Background: the upper bearing of a centrifuge motor sits in an aluminium end shield, open side down. A retainer must hold it there while the shield is fitted over the shaft, and afterwards if the rotor is set down hard.

Sizes are from the shaft's axis and the shield's inner face.

- Bearing 6205: outer ring 52 mm across, standing 0.2 mm proud of the inner face. The inner ring is up to 34 mm across and turns; keep clear of it.
- The shield offers three M3 threads on radius 30, equally spaced, 9 mm deep.
- The stator's windings come to within 3.2 mm of the inner face, outside a circle of 76 mm. The motor's rotor stays 17 mm away.
- Downward load on the outer ring: up to 500 N.
- Dry, warm air. One a motor, 200 a year.

A flat ring does this job, so it is laser cut from 3 mm S235, tumbled and zinc plated. No machining is needed, because the screws pull it against the bearing and not against the shield: the bearing's 0.2 mm stand-out guarantees the clamp.

The 44 mm bore reaches 4 mm in over the outer ring and stays 5 mm clear of the inner one. The outside is 72 mm, which passes inside the windings by 2 mm all round and leaves 6 mm of metal beyond the screws' centres.

Three 3.4 mm holes take the M3 screws. At 500 N each screw carries 167 N, about 6 mm from the middle of the overlap. Over a 15 mm strip of the cap that is 167 × 6 / 22.5 = 45 MPa, far below the steel's yield.

Tightening loads the cap more, because it bridges the 0.2 mm gap to the shield. At an M3's usual 1 N m each screw pulls with about 1670 N, which by the same sum makes 445 MPa and would bend the cap for good. So the screws go in with threadlocker and are tightened to 0.4 N m only: about 667 N each and 178 MPa, against a yield of 235 MPa. Together they still clamp the bearing with 2000 N, four times the load.

CAD program (CadQuery, mm):

```python
"""Bearing cap. Its lower face lies at z = 0; the upper one, at z = 3, meets the bearing 0.2 below the shield's inner face."""

import cadquery as cq

CLEARANCE = {3: 3.4, 4: 4.5, 5: 5.5, 6: 6.6, 8: 9, 10: 11}
SHIELD_BOSS = 70
UPPER_SHIELD = dict(floor=25.2, bearing=(25, 52, 15), fit=-0.025, seat=14.8, lip_d=44, end=47, roof=31, vents=range(30, 360, 60))  # seat N7
SHIELD_TAP_R = 30
BEARING_CAP_T = 3
CAP_ANGLES = (0, 120, 240)

cap = (
    cq.Workplane("XY")
    .circle((SHIELD_BOSS + 2) / 2)
    .circle(UPPER_SHIELD["lip_d"] / 2)
    .extrude(BEARING_CAP_T)
    .faces(">Z")
    .workplane(origin=(0, 0, BEARING_CAP_T))
    .polarArray(SHIELD_TAP_R, CAP_ANGLES[0], 360, len(CAP_ANGLES))
    .hole(CLEARANCE[3])
)

result = cap
```
